Front half of the shell round a robot's left elbow; a rear half meets it at y = 0. Origin: the upper-arm twist axis (z up) at the seam above the elbow. x points outward, y back.

- Both halves share one oval outline: 88 × 90 mm at the top, and x = -40 to 52, y = ±39 at z = -110.
- The upper arm's cover ends at z = 0.6 and turns ±170 degrees against this one.
- The link inside has two ears, 16 mm thick about y = 0, with 3.4 mm holes along y at x = ±30, z = -9. The rear half is held there too.
- The elbow's axis lies along x at z = -110. Its drive, 64 mm across, ends at x = 36, with plugs to x = 45.
- The forearm bends forward to 118 degrees. Seen from the front, keep clear below a line through x, z = (-70, -72), (-38, -72), (-20, -46), (12, -46), (34, -72) and (36, -140).

No slides in the mould. 500 a year.

The forearm's sweep leaves two areas to cover: a band across the top, and a strip down the outer flank over the end of the elbow drive. An arch joins them, with its crown near z = -38 and upper corners of 25 to 30 mm radius. The flank strip ends in a round lobe of 33 mm radius, which follows the drive.

The top edge has 0.6 degrees of draft: it stops at z = -0.7 at the parting and at -1.1 in front, so 1.3 to 1.7 mm of air remains against the turning upper cover. At y = 0 the halves leave a 0.6 mm seam.

It is a PC-ABS shell with a 2.2 mm wall. The parting lies at the widest section and the flanks lean in by 1.5 degrees, so the shell leaves the mould straight forward.

Two 5.6 mm bosses reach back to the ears, with blind 2.4 mm holes for thread-forming screws. At each ear one screw passes the rear half and the ear from behind and bites into the boss, so it holds both covers and the front shows no screw.

The model, in CadQuery:

```python
"""Left elbow front cover."""

import math
import cadquery as cq

UPPER_ARM, ARM_TWIST = 245, 135  # shoulder to elbow, and to the twist's seam


def sin(degrees):
    return math.sin(math.radians(degrees))


def cos(degrees):
    return math.cos(math.radians(degrees))


def tan(degrees):
    return math.tan(math.radians(degrees))


def polar(r, angle, centre=(0, 0)):
    return centre[0] + r * cos(angle), centre[1] + r * sin(angle)


WALL, SEAM, DRAFT, EDGE_DRAFT = 2.2, 0.6, 1.5, 0.6

# Rows from the bottom up: z, x from, x to, y of the front, y of the back, fullness
ELBOW_SKIN = ((-142, -38, 50, -36, 36, 3), (-110, -40, 52, -39, 39, 3), (-70, -43, 48, -42, 42, 2.6), (-35, -44, 45, -44, 44, 2.3), (-SEAM, -44, 44, -45, 45, 2.3))
ELBOW_ARCH = ((-70, -200, 5), (41, -200, 5), (40, -64, 30), (14, -38, 25), (-22, -40, 25), (-42, -66, 10), (-70, -68, 5))
BOSS_D, PILOT_D, PILOT_DEPTH = 5.6, 2.4, 24  # screw bosses of the covers
ELBOW_Z = ARM_TWIST - UPPER_ARM
EAR = 8  # half thickness of the ears between the covers' bosses
ELBOW_EARS = [(x, -9) for x in (-30, 30)]


def section(z, x0, x1, y0, y1, n, slope):
    """A full oval across the limb, whose two halves lean in from the parting by the draft."""
    x, half, edges = (x0 + x1) / 2, (x1 - x0) / 2, []
    for high in (y1, y0):
        lean = min(slope * abs(high), 0.6 * half)
        turns = [k * math.pi / 200 for k in range(201)]
        rise = [abs(math.sin(t)) ** (2 / n) if 0 < k < 200 else 0 for k, t in enumerate(turns)]
        fine = [(x + (half - lean * r) * math.copysign(abs(math.cos(t)) ** (2 / n), math.cos(t)), high * r) for t, r in zip(turns, rise)]
        run = [0]
        for a, b in zip(fine, fine[1:]):
            run.append(run[-1] + math.dist(a, b))
        between = []
        for k in range(1, 12):
            s = run[-1] * k / 12
            i = max(j for j, length in enumerate(run) if length <= s)
            between.append([a + (b - a) * (s - run[i]) / (run[i + 1] - run[i]) for a, b in zip(fine[i], fine[i + 1])])
        ways = [cq.Vector(-lean, way * high, 0).normalized() * (run[-1] / 12) for way in (1, -1)]
        points = [cq.Vector(p[0], p[1], z) for p in (fine[0], *between, fine[-1])]
        edges.append(cq.Edge.makeSpline(points, tangents=ways, parameters=list(range(13)), scale=False))
    return cq.Wire.assembleEdges(edges)


def even(rows, count=12):
    """Rows at even steps, on curves that pass through the given ones and never overshoot them."""
    steps = [math.hypot(b[0] - a[0], max(abs(v - u) for u, v in zip(a[1:5], b[1:5]))) for a, b in zip(rows, rows[1:])]
    rates = [[(v - u) / h for u, v in zip(a, b)] for a, b, h in zip(rows, rows[1:], steps)]
    slopes = [rates[0], *([2 * p * q / (p + q) if p * q > 0 else 0 for p, q in zip(a, b)] for a, b in zip(rates, rates[1:])), rates[-1]]
    out = []
    for i in range(count):
        s, k = i * sum(steps) / (count - 1), 0
        while k < len(steps) - 1 and s > steps[k]:
            s, k = s - steps[k], k + 1
        t, h = s / steps[k], steps[k]
        out.append([(1 + 2 * t) * (1 - t) ** 2 * a + t * (1 - t) ** 2 * h * p + t * t * (3 - 2 * t) * b + t * t * (t - 1) * h * q
                    for a, b, p, q in zip(rows[k], rows[k + 1], slopes[k], slopes[k + 1])])
    return out


def neighbours(rows):
    return [(rows[max(k - 1, 0)], rows[min(k + 1, len(rows) - 1)]) for k in range(len(rows))]


def laid(skin, wall=0.0):
    """The skin's rows, moved inward by a wall."""
    rows = list(skin)
    if wall:
        rows = [(r[0], *(r[i] + wall * math.hypot(1, (b[i] - a[i]) / (b[0] - a[0])) * (1 if i % 2 else -1) for i in range(1, 5)), r[5])
                for r, (a, b) in zip(rows, neighbours(rows))]
        # the room runs out through both open ends
        rows[0] = (rows[0][0] - 1, *rows[0][1:])
        rows[-1] = (rows[-1][0] + 1, *rows[-1][1:])
    return even(rows)


def body(skin, wall=0.0):
    """The solid inside a skin; with a wall, the room inside that wall."""
    rows = laid(skin, wall)
    steep = [min(math.hypot(1, max(abs(b[1] - a[1]), abs(b[2] - a[2])) / (b[0] - a[0])), 4) for a, b in neighbours(rows)]
    return cq.Solid.makeLoft([section(*r, tan(DRAFT) * s) for r, s in zip(rows, steep)])


def corners(*points):
    """The outline of a polygon whose corners (u, v, radius) are rounded."""
    out = []
    for a, b, c in zip(points[-1:] + points[:-1], points, points[1:] + points[:1]):
        come, go = (cq.Vector(q[0] - p[0], q[1] - p[1], 0).normalized() for p, q in ((a, b), (b, c)))
        centre = cq.Vector(b[0], b[1], 0) + (go - come).normalized() * (b[2] / math.sqrt((1 + come.dot(go)) / 2))
        out.append((centre.x, centre.y, math.copysign(b[2], come.cross(go).z)))
    return out


def sketch(plane, outline, grow=0.0):
    """Arcs about the outline's centres (u, v, radius), joined by their tangents."""
    rings = [(u, v, r + grow) for u, v, r in outline]
    following = rings[1:] + rings[:1]
    normals = [math.degrees(math.atan2(b[1] - a[1], b[0] - a[0]) - math.acos((a[2] - b[2]) / math.dist(a[:2], b[:2]))) for a, b in zip(rings, following)]
    wire = plane.moveTo(*polar(rings[0][2], normals[-1], rings[0]))
    for k, (ring, after) in enumerate(zip(rings, following)):
        way = math.copysign(1, ring[2])
        turn = way * ((way * (normals[k] - normals[k - 1])) % 360)
        wire = wire.threePointArc(polar(ring[2], normals[k - 1] + turn / 2, ring), polar(ring[2], normals[k], ring))
        wire = wire.lineTo(*polar(after[2], normals[k], after))
    return wire.close()


def cone(d, x, z, length, draft):
    """A round pin from the ears' face toward the front; with draft it grows that way."""
    return cq.Solid.makeCone(d / 2, d / 2 + length * tan(draft), length, cq.Vector(x, -EAR, z), cq.Vector(0, -1, 0))


def make_elbow_front_cover():
    room = body(ELBOW_SKIN, WALL)

    # all that lies behind the parting
    behind = cq.Workplane("XZ", origin=(0, -SEAM / 2, 0)).rect(400, 400).extrude(-200)

    # the arch widens toward the front
    arch = corners(*ELBOW_ARCH)
    opening = cq.Solid.makeLoft([
        sketch(cq.Workplane("XZ", origin=(0, 10, 0)), arch).val(),
        sketch(cq.Workplane("XZ", origin=(0, -120, 0)), arch, 130 * tan(EDGE_DRAFT)).val(),
    ], True)

    lobe = sketch(cq.Workplane("YZ"), [(0, ELBOW_Z + 4, 33), (60, 0, 5), (-60, 0, 5)]).extrude(250, both=True)

    # the draft of the flat upper end
    top = ELBOW_SKIN[-1][0] - 0.05
    upper_end = (
        cq.Workplane("YZ")
        .polyline([(2, top), (2, 50), (-190, 50), (-190, top - 192 * tan(EDGE_DRAFT))])
        .close()
        .extrude(200, both=True)
    )

    # bosses for tapping screws that come from behind, and their blind holes
    bosses, pilots = [], []
    for x, z in ELBOW_EARS:
        ray = cq.Edge.makeLine(cq.Vector(x, -EAR, z), cq.Vector(x, -100, z))
        reach = -EAR - min(v.Y for v in ray.intersect(room).Vertices())
        bosses.append(cone(BOSS_D, x, z, reach + 14, 0.7))
        pilots.append(cone(PILOT_D, x, z, min(reach - 1.5, PILOT_DEPTH), -0.6))

    cover = (
        cq.Workplane(obj=body(ELBOW_SKIN))
        .cut(behind, clean=False)
        .cut(opening, clean=False)
        .intersect(lobe, clean=False)
        .cut(upper_end, clean=False)
        .cut(cq.Workplane(obj=room.cut(*bosses)), clean=False)
    )
    for pilot in pilots:
        cover = cover.cut(pilot, clean=False)
    return cq.Workplane(obj=max(cover.solids().vals(), key=lambda s: s.Volume()))


result = make_elbow_front_cover()
```
